A head of about 3 kg slides on a 25 mm steel shaft, and at each end of its travel something must stop it quietly; when a user lets go after a one-handed lift it can arrive at 5 m/s. The stop is backed by a clamping collar, 45 mm across and 12 mm wide, already tight on the shaft, and may reach at most 40 mm from the collar's back face toward the head, whose end is a steel ring of 40 to 48 mm diameter at one end of the travel and 28 to 35 mm at the other. A rope runs parallel to the shaft, 42 mm from its axis, the shaft is oiled monthly, and the yearly need is 800, four to a machine.

The blow is ½ × 3 × 5² = 38 J, which a block of rubber can take. The oil on the shaft decides for NBR instead of natural rubber.

The bumper is 52 mm across, so it backs both end rings fully and stays well clear of the rope. Of its 36 mm length, 12 mm is a pocket that swallows the collar and hides its screw. The other 24 mm is solid rubber: squeezed by half, it meets a mean force of 38 / 0.012 = 3.2 kN. Drop tests must confirm this.

It holds itself on. The bore and the pocket are each moulded 0.8 mm under the shaft and the collar, so it is simply pushed into place. The outer edge at the struck face has a 2 mm radius. A two-part press mould makes the shape without undercuts.

CAD program (FreeCAD, mm):

```python
"""Guide bumper. It covers the collar and grips the guide."""

import FreeCAD as App
import Part
from FreeCAD import Vector

RUBBER_FIT = 0.8
GUIDE_D = 25
COLLAR_D = 45
COLLAR_W = 12
BUMPER_D, BUMPER_L = 52, 36

body = Part.makeCylinder(BUMPER_D / 2, BUMPER_L)
top_edges = [e for e in body.Edges if e.BoundBox.ZMin > BUMPER_L / 2]
body = body.makeFillet(2, top_edges)

guide_hole = Part.makeCylinder((GUIDE_D - RUBBER_FIT) / 2, BUMPER_L + 2, Vector(0, 0, -1))
collar_hole = Part.makeCylinder((COLLAR_D - RUBBER_FIT) / 2, COLLAR_W + 1, Vector(0, 0, -1))

result = body.cut(guide_hole.fuse(collar_hole)).removeSplitter()
Part.show(result)
```
